Two of these hold a 16 litre plastic tank down on its shelf in a robot that travels by van, and also carry the screws of the cover above. Heights are from the shelf's screws, M4 threads in flanges 346 mm apart outside, two on each side and 20 mm apart: the tank, 344 mm wide, ends at 219 mm, and the cover's underside rests at 228 mm with M4 screws from above at 128 mm to either side of the middle. Foam pads that work at 7 mm thickness press on the tank under the same two points. Jolts lift with up to 80 N on each strap, disinfectant may drip on it, the cover leaves 369 mm of width, and the yearly need is 600.

A bridge over the tank with a leg down each side does both jobs, so I bend it from one strip of 2 mm stainless sheet, 40 mm wide. Plated steel would rust where the coating is cut and drips fall.

Inside it measures 346 mm, to lie flat on the shelf's flanges; outside it is 350, well within the cover. The bridge's top is at 228 mm and its underside at 226, which leaves the pads their 7 mm above the tank.

With 40 N at each pad, 45 mm in from the leg, the bridge sees 1.8 N m, or 78 MPa where holes weaken it, well under half of what 304 yields at.

The cover's screws come from above with the tank in the way below, so the bridge has 5.4 mm holes for pressed-in nuts. Each leg ends 9 mm below the centres of its two 4.5 mm holes.

The part in build123d (millimetres):

```python
"""Tank strap.

z = 0 is at the lower ends of the legs, 9 mm below the shelf's screws.
SEAT_Z, STRAP_SCREW_Z, STRAP_END and STRAP_TOP are heights above the floor.
"""

from build123d import *

SIDES = (-1, 1)


def corners(x, y, centre=(0, 0)):
    return [(centre[0] + i * x, centre[1] + j * y) for j in SIDES for i in SIDES]


WALL = 3
SHEET = 1.5  # only the default of folded(); the strap is STRAP_T thick, bent at an inside radius of one thickness
CLEAR = {3: 3.4, 3.5: 3.9, 4: 4.5, 6: 6.6}
CLINCH = {4: (5.4, 7.9, 2), 6: (8.7, 11, 4)}  # self-clinching nut: hole, body, height
BOX_W = 390
SEAT_Z = 696
STRAP_Y = 125
BOX_SCREWS = corners(128, STRAP_Y)
TANK_W = 344
SHELF_W = TANK_W + 2
STRAP_W, STRAP_T, STRAP_SCREW_Z, STRAP_SCREW_Y, STRAP_END = 40, 2, 465, 10, 456
STRAP_TOP = SEAT_Z - WALL


def folded(plane, path, width, thickness=SHEET, radius=None):
    """Strip bent along a path on the plane; the metal lies to the left of the path."""
    radius = radius or thickness
    points = [Vector(p) for p in path]
    runs = [(b - a).normalized() for a, b in zip(points, points[1:])]
    lefts = [Vector(-run.Y, run.X) * thickness for run in runs]
    shifts = [lefts[0], *(a + b for a, b in zip(lefts, lefts[1:])), lefts[-1]]
    others = [p + s for p, s in zip(points, shifts)]
    with BuildPart() as strip:
        with BuildSketch(plane) as section:
            with BuildLine():
                Polyline(*points, *others[::-1], close=True)
            make_face()
            for k in range(1, len(points) - 1):
                inner, outer = (others[k], points[k]) if runs[k - 1].cross(runs[k]).Z > 0 else (points[k], others[k])
                fillet(section.vertices().sort_by_distance(outer)[0], radius + thickness)
                fillet(section.vertices().sort_by_distance(inner)[0], radius)
        extrude(amount=width / 2, both=True)
    return strip.part


def bores(places, d, z=0, depth=20):
    """Upright holes through a plate that lies at z."""
    with BuildPart() as holes:
        with Locations(*[(x, y, z) for x, y in places]):
            Cylinder(d / 2, depth)
    return holes.part


x, top = SHELF_W / 2, STRAP_TOP - STRAP_T - STRAP_END
with BuildPart() as strap:
    add(folded(Plane.XZ, [(-x, 0), (-x, top), (x, top), (x, 0)], STRAP_W, STRAP_T))
    add(bores([(across, 0) for across, y in BOX_SCREWS if y > 0], CLINCH[4][0], top), mode=Mode.SUBTRACT)
    with Locations(*[Location((0, side * STRAP_SCREW_Y, STRAP_SCREW_Z - STRAP_END), (0, 90, 0)) for side in SIDES]):
        Cylinder(CLEAR[4] / 2, BOX_W, mode=Mode.SUBTRACT)

result = strap.part
```
